This housing is the fixed core of a robot's wrist joint. Heights z run along the joint's axis from the seam between two links, toward the motor; sizes in mm.

- Link seat: bore 78, from the seam up. Two steel blocks lock the drive there, at 0° and 180°: arcs from 68.2 to 78 across, 5.3 wide about z = 13, with keys 9.8 wide and 10 long.
- Gear ring: 50 across, z = 0 to 6, six M3 screws on 44. Its cup, 36.4 across, reaches down to -14.
- Motor: spigot 55, flange at 18.5, four M2.5 on 61.5, at 45° to the blocks.
- Bearing inner ring: bore 45, z = -15.5 to -10.5, held by a nut M43 × 0.75 below it.
- Shaft seal: 37 × 4, from -21.
- The turning output leaves 52.6 across up to -5.9, then opens at 45°.

It bears 35 N m of tilt and 16.5 N m of torque. 6,000 a year.

Gear, bearing and motor must share one axis, so I turn the housing from 6061-T6 bar, with their seats cut in the same piece. A casting would need all these faces machined anyway.

The tilt is easily borne. Beside the bearing the wall runs from 39 to 45 across, and 35 N m gives only 9 MPa there. Fits and threads set the sizes instead.

- The bearing's seat is 4.8 long for a ring of 5, so the nut clamps the ring and not the housing.
- Toward the seam the outside steps down to 56 and then, at 45 degrees, to 49, which clears the turning output.
- Two rims of 78 with a groove 5.5 wide between them take the blocks. Notches 10 wide cut through both rims for the keys, which carry the torque.
- The gear's M3 threads are 4.8 deep and blind, as longer holes would run into the bearing's seat. They leave only 1 mm to the bore.

The part in CadQuery (millimetres):

```python
"""Small gear housing."""

import math
import cadquery as cq

PITCH = {2.5: 0.45, 3: 0.5}
LEAD_IN = 0.4


def holes(count, r, z, d, depth, start=0, tip=140):
    """Tapped holes of one size on a circle; a blind thread is drilled three pitches deeper."""
    pitch = PITCH[d]
    core, floor = (d - pitch) / 2, depth + 3 * pitch
    end = floor + core / math.tan(math.radians(tip / 2))
    tool = (
        cq.Workplane("XZ")
        .polyline([(0, 0), (d / 2, 0), (d / 2, -depth), (core, -depth), (core, -floor), (0, -end)])
        .close()
        .revolve(360, (0, 0, 0), (0, 1, 0))
        .val()
    )
    return (
        cq.Workplane("XY", origin=(0, 0, z))
        .polarArray(r, start, 360, count)
        .eachpoint(lambda loc: tool.moved(loc), useLocalCoordinates=True)
    )


def eased(*corners):
    """A half section from its corners (r, z); a third figure chamfers the corner."""
    out = []
    for before, (r, z, *edge), after in zip(corners[-1:] + corners[:-1], corners, corners[1:] + corners[:1]):
        if not edge:
            out.append((r, z))
            continue
        for p in (before, after):
            t = edge[0] / math.dist(p[:2], (r, z))
            out.append((r + (p[0] - r) * t, z + (p[1] - z) * t))
    return out


rim, groove_r, groove_at, groove_w, rim_w, key_w = 39, 34, 13, 5.5, 11, 10
spline_r, spline_z, spline_w, spline_circle, spline_bolts, spline_screw = 25, 0, 6, 22, 6, (3, 10)
cup_r, cup_z = 18.2, -14
main, main_at = (22.5, 28, 5), 13
shoulder_r, waist_r, waist_z, thread_r, nose_z, seal = 24.5, 28, -2, 21.5, -21, (15, 18.5)
face_z, pilot_r, pilot_z = 18.5, 27.5, 13.5
foot_circle, foot_screw = 30.75, (2.5, 8)
SEAL_W = 4
NOTCH_CORNER = 3

low, top = groove_at - rim_w / 2, groove_at + rim_w / 2
under, over = -main_at - main[2] / 2, -main_at + main[2] / 2
bore, lip, seal_z = cup_r + 1.3, seal[0] + 1.5, nose_z + SEAL_W

gear_housing_profile = eased(
    (seal[1], nose_z, LEAD_IN),
    (thread_r, nose_z, 0.6),
    (thread_r, under - 1.3),
    (thread_r - 0.7, under - 1.3),
    (thread_r - 0.7, under + 0.2),
    (main[0], under + 0.2, LEAD_IN),
    (main[0], over),
    (shoulder_r, over),
    (shoulder_r, waist_z - waist_r + shoulder_r),
    (waist_r, waist_z),
    (waist_r, low - 4.5),
    (waist_r + 4.5, low),
    # The two rims and the groove between them, from below to above.
    (rim, low, 0.8),
    (rim, groove_at - groove_w / 2, LEAD_IN),
    (groove_r, groove_at - groove_w / 2),
    (groove_r, groove_at + groove_w / 2),
    (rim, groove_at + groove_w / 2, LEAD_IN),
    (rim, top, 0.8),
    (pilot_r, face_z, LEAD_IN),
    (pilot_r, pilot_z),
    (spline_r + 0.02, pilot_z, LEAD_IN),
    (spline_r + 0.02, spline_z),
    (bore, spline_z),
    (bore, cup_z + 1),
    (lip, cup_z),
    (lip, seal_z),
    (seal[1], seal_z),
)

notch = (
    cq.Workplane("XY", origin=(groove_r + 10.5, 0, low - 0.2))
    .box(20, key_w, rim_w + 0.4, centered=(True, True, False))
    .edges("|Z")
    .fillet(NOTCH_CORNER)
)

housing = (
    cq.Workplane("XZ")
    .polyline(gear_housing_profile)
    .close()
    .revolve(360, (0, 0, 0), (0, 1, 0))
    .cut(notch)
    .cut(notch.rotate((0, 0, 0), (0, 0, 1), 180))
    .cut(holes(4, foot_circle, face_z, foot_screw[0], 6.3, start=45))
    # The circular spline is bolted as its catalogue asks
    .cut(holes(spline_bolts, spline_circle, spline_z, spline_screw[0], spline_screw[1] - spline_w + 0.8))
)

result = housing
```
